- Right wall of a breaker's spring mechanism, 600 a year.
- Datum: y from the front plate, z from the floor; wall's inner face 26 right of centre.
- Stands on a pan at z 30, under a shelf at z 344. Two M6 screws from each: pan's 15 right of centre, y 62 and 92; shelf's 42 right of centre, y 112 and 130.
- Cam bearing housing, body 54: y 35, z 175; three M6 (30, 150, 270°) and two 5 mm dowels (-30, 210°) on a 71 circle.
- Shafts and studs, diameter (y, z): latch 10 (-5, 238); trip pawl 10 (60, 298.7); trip 12 (-33.5, 308.5); closing 12 (-28, 177.2); handle 14 (-52, 112); holding pawl 12 (78, 229); feed lever 12 (55.3, 82.2); spring anchor 12 (127.3, 55.8).
- Passing through without touching, fitted from behind with levers on: main shaft 25 (112, 292), racking shaft 20 (130, 192).
- Shock absorber's block: two M8 (47.5 and 68.5, 272.35).
- Smaller mates: frame spacer M8 (28, 62); stop bar two M6 (132.5, 317 and 329); reset link's stud 8 (20, 290.5); handle's stop 10 (-24.9, 110.1); spring posts 4 (-13.8, 134.7), (67, 131), (115, 226.4), (7.2, 86.1).
- Loads: cam bearing 1.4 kN, anchor 1.2 kN, shock absorber 2.2 kN, handle's shaft 3.3 kN and handle's stop 2.9 kN the other way (a hand's 250 N on the handle at its stop).
- Room: y -73 to 146.

The pivots have to keep their distances while springs and shock absorber pull at them, so they all sit in one plate. It is 4 mm steel, laser cut and folded, reamed and tapped afterwards, and zinc plated.

The closing spring loads the cam bearing and its anchor in opposite directions, so most of that force closes within the plate. At the anchor it gives 1200 / (12 x 4) = 25 MPa.

The main and racking shafts arrive with levers welded on and couldn't be threaded through round holes. Their openings are slots from the rear edge. The racking shaft's is 1.2 mm wider than the shaft. For the main shaft that would be too little: with the poles closed, the two outer poles push it forward with 1.1 kN each, 84 mm in from bearings 488 mm apart, and bow it by about 0.65 mm, while the gap would be 0.6 mm. Its slot is therefore 28 mm wide: the gap is 1.5 mm, and 0.85 mm of it is left when the shaft is bowed. The shaft passes through the opposite wall too, whose designer is asked for the same 28 mm.

The housing's hole is 54.5, so the housing can be lined up with the opposite bearing before the dowel holes are reamed through both pieces.

A foot folds inward onto the pan and a shorter flange outward under the shelf, each with two M6 threads. At the front a tongue reaches y -65 to carry the handle's shaft, which presses on its hole with 3300 / (14 x 4) = 59 MPa. The handle's stop, just behind it, is pushed the other way and presses on its own hole with 2900 / (10 x 4) = 73 MPa. Smaller holes take return-spring posts, spacer and stops.

The model, in OpenSCAD:

```openscad
// Mechanism frame right.

$fn = 96;
eps = 0.01;

function polar(centre, radius, angle) = [centre[0] + radius * cos(angle), centre[1] + radius * sin(angle)];

function heading(a, b) = atan2(b[1] - a[1], b[0] - a[0]);

// Where a point of a lever lies when the lever stands on its pivot at an angle.
function swung(pivot, point, angle) = polar(pivot, norm(point), heading([0, 0], point) + angle);

function grid(us, vs) = [for (u = us, v = vs) [u, v]];

function both(size, middle = 0) = [middle - size, middle + size];

CLEAR_6 = 6.6;
CLEAR_8 = 9;
FRAME_T = 3;
PAN_TOP = 27 + FRAME_T;
SHELF_TOP = 347;
CHEEK_IN = 26;
CHEEK_T = 4;
CHEEK_OUT = CHEEK_IN + CHEEK_T;
CHEEK_FEET = grid([15], [62, 92]);
CHEEK_HEADS = grid([42], [112, 130]);
MAIN = [112, 292];
CAM = [35, 175];
LATCH = [-5, 238];
HANDLE = [-52, 112];
MOTOR = [92, 92];
MAIN_D = 25;
JOURNAL_D = 20;
PIN_D = 10;
HALF_ROUND_D = 12;
HOUSING_D = 54;
HOUSING_DOWEL_D = 5;
HOUSING_SCREWS = [for (angle = [30, 150, 270]) polar(CAM, HOUSING_D / 2 + 8.5, angle)];
HOUSING_DOWELS = [for (angle = [-30, 210]) polar(CAM, HOUSING_D / 2 + 8.5, angle)];
ARM = 45;
DRIVE_ANGLE = -85;
DRIVE_PIN = polar(MAIN, ARM, DRIVE_ANGLE);
SPACER = [28, 62];
MAIN_CLEAR = 1.5;  // the closed poles bow the main shaft forward by 0.65
RACK_CLEAR = 0.6;
STOP_BAR_Y = [125, 140];
STOP_SCREWS = grid([(STOP_BAR_Y[0] + STOP_BAR_Y[1]) / 2], [317, 329]);
TRIP = [-33.5, 308.5];
TRIP_REACH = 94;
TRIP_ANGLE = 174;
CLOSE_REACH = 63;
CLOSE_ANGLE = 178;
TRIP_PAWL = polar(TRIP, -TRIP_REACH, TRIP_ANGLE);
CLOSE = polar(CAM, CLOSE_REACH, CLOSE_ANGLE);
COIL_ARM = 18;
TEETH = 30;
ROOT_R = 47;
TOOTH_R = 50;
FIRST_TOOTH = -86;
NOSE_SEAT = [0.8, -0.6];
CRANK_PIN = polar(CAM, 20, -44);
SPRING_EYE = 16.5;
SPRING_CHARGED = 98;
ANCHOR = polar(CRANK_PIN, SPRING_CHARGED + 2 * SPRING_EYE, -53.5);
HANDLE_SWING = 50;
LOBE_L = 30;
SPRING_LOBE = [20, 6];
PAWL_LOBE = [-85, 9];
LOBE_GAP = SPRING_LOBE[0] - PAWL_LOBE[0] - HANDLE_SWING;
STOP_OFF = [for (lobe = [SPRING_LOBE, PAWL_LOBE]) lobe[1] + PIN_D / 2];
HANDLE_STOP = swung(HANDLE, [STOP_OFF[0] / tan(LOBE_GAP) + STOP_OFF[1] / sin(LOBE_GAP), -STOP_OFF[0]], SPRING_LOBE[0]);
MOTOR_THROW = 4;
FEED_SPAN = 38;
FEED_ARM = 60;
FEED_WAY = 15;
FEED = polar(MOTOR, -FEED_SPAN, FEED_WAY);
FEED_SWING = 2 * asin(MOTOR_THROW / FEED_SPAN);
FEED_ANGLE = FEED_WAY + FEED_SWING / 2;

// The drive, motor and holding pawls, in this order: [pin, tooth, lead]
PAWLS = [
    [polar(HANDLE, LOBE_L, PAWL_LOBE[0]), 0, 4],
    [polar(FEED, FEED_ARM, FEED_ANGLE), 8, -3],
    [[78, 229], 15, -5]
];
TOOTH = 360 / TEETH;
GAPS = [1, 2, 7];
PAWL_PIN = [for (pawl = PAWLS) pawl[0]];

function in_gap(tooth) = len([for (gap = GAPS) if (gap == tooth) gap]) > 0;

PAWL_RISE = [for (pawl = PAWLS)
    in_gap(pawl[1] + floor(pawl[2] / TOOTH)) ? 0 : (TOOTH_R - ROOT_R) * ((TOOTH - pawl[2]) % TOOTH) / TOOTH];
PAWL_TIP = [for (k = [0:2])
    swung(CAM, [ROOT_R + NOSE_SEAT[0] + PAWL_RISE[k], NOSE_SEAT[1]], FIRST_TOOTH + PAWLS[k][1] * TOOTH + PAWLS[k][2])];
PAWL_POST = [[55, 0], [38, 0], [-6, 17]];
POST_D = 4;
RETURN_SPAN = 32;
POST = [for (k = [0:2]) swung(PAWL_PIN[k], PAWL_POST[k], heading(PAWL_PIN[k], PAWL_TIP[k]))];
HOOK_WAY = [116, 195, 25];
HOOK = [for (k = [0:2]) polar(POST[k], RETURN_SPAN, HOOK_WAY[k])];
HANDLE_SPAN = 51;
HANDLE_POST = polar(HANDLE, 22, SPRING_LOBE[0]);
HANDLE_HOOK = polar(HANDLE_POST, HANDLE_SPAN, -41);
DAMPER_NOSE = polar(MAIN, 36, -98);
DAMPER_BLOCK_Y = [40, 76];
DAMPER_BOLTS = grid(both(10.5, (DAMPER_BLOCK_Y[0] + DAMPER_BLOCK_Y[1]) / 2), [DAMPER_NOSE[1] + 16]);
RESET_GUIDE = [20, TRIP[1] - COIL_ARM];
RACK = [130, 192];

// Middle planes of the foot and head flanges
low = PAN_TOP + CHEEK_T / 2;
high = SHELF_TOP - FRAME_T - CHEEK_T / 2;
x = CHEEK_IN + CHEEK_T / 2;


function turn_at(a, b, c) = (heading(b, c) - heading(a, b) + 540) % 360 - 180;

function rounded(before, corner, after) =
    len(corner) == 2 ? [corner] :
    let (
        turn = turn_at(before, corner, after),
        way = heading(before, corner),
        radius = corner[2],
        square = 90 * sign(turn),
        centre = polar(polar(corner, -radius * tan(abs(turn) / 2), way), radius, way + square),
        steps = ceil($fn * abs(turn) / 360)
    )
    [for (i = [0:steps]) polar(centre, radius, way - square + turn * i / steps)];

// A face through corners [u, v], or [u, v, radius] where one is rounded.
module outline(corners) {
    n = len(corners);
    polygon([for (k = [0:n - 1])
        each rounded(corners[(k + n - 1) % n], corners[k], corners[(k + 1) % n])]);
}

// The section of a sheet along its middle line a, b, c, with an inner radius at its square bend.
module folded(thickness, radius, a, b, c) {
    u = (a - b) / norm(a - b) * thickness / 2;
    v = (c - b) / norm(c - b) * thickness / 2;
    outline([
        a + v, concat(b + u + v, radius), c + u,
        c - u, concat(b - u - v, radius + thickness), a - v
    ]);
}

// Extrudes a sketch in (y, z) along x.
module pad_x(start, end) {
    translate([start, 0, 0])
        rotate([90, 0, 90])
            linear_extrude(end - start)
                children();
}

// Extrudes a sketch in (x, z) along y.
module pad_y(start, end) {
    translate([0, end, 0])
        rotate([90, 0, 0])
            linear_extrude(end - start)
                children();
}

module cut_cheek() {
    pad_x(CHEEK_IN - eps, CHEEK_OUT + eps)
        children();
}

module drill(diameter, points) {
    cut_cheek()
        for (point = points)
            translate(point)
                circle(d = diameter);
}

module drill_flange(diameter, points, middle) {
    for (point = points)
        translate([point[0], point[1], middle - CHEEK_T / 2 - eps])
            cylinder(d = diameter, h = CHEEK_T + 2 * eps);
}

module shaft_slot(centre, diameter) {
    cut_cheek()
        translate(centre)
            hull() {
                circle(d = diameter);
                translate([40, 0])
                    circle(d = diameter);
            }
}

// The main shaft and the racking shaft, which run in the side plates, pass through slots from the rear.
module cheek() {
    difference() {
        union() {
            pad_x(CHEEK_IN, CHEEK_OUT)
                outline([
                    [12, low + 7], [140, low + 7], [140, high - 5], [96, high - 5], [96, 333], [-47, 333, 5],
                    [-47, 230], [-40, 215], [-40, 140], [-65, 124, 6], [-65, 98, 6], [12, 66, 5]
                ]);
            pad_y(14, 140)
                folded(CHEEK_T, 3, [x, low + 10], [x, low], [5, low]);
            pad_y(100, 140)
                folded(CHEEK_T, 3, [x, high - 10], [x, high], [52, high]);
        }

        shaft_slot(MAIN, MAIN_D + 2 * MAIN_CLEAR);
        shaft_slot(RACK, JOURNAL_D + 2 * RACK_CLEAR);

        drill(HOUSING_D + 0.5, [CAM]);
        drill(6, HOUSING_SCREWS);
        drill(HOUSING_DOWEL_D, HOUSING_DOWELS);
        drill(PIN_D, [LATCH, TRIP_PAWL, HANDLE_STOP]);
        drill(HALF_ROUND_D, [TRIP, CLOSE]);
        drill(16, [DRIVE_PIN]);
        drill(CLEAR_8, [SPACER]);
        drill(CLEAR_6, STOP_SCREWS);
        drill(POST_D, concat(HOOK, [HANDLE_HOOK]));
        drill(8, [RESET_GUIDE]);
        drill(12, [FEED, ANCHOR, PAWL_PIN[2]]);
        drill(14, [HANDLE]);
        drill(CLEAR_8, DAMPER_BOLTS);

        drill_flange(6, CHEEK_FEET, low);
        drill_flange(6, CHEEK_HEADS, high);
    }
}

cheek();
```
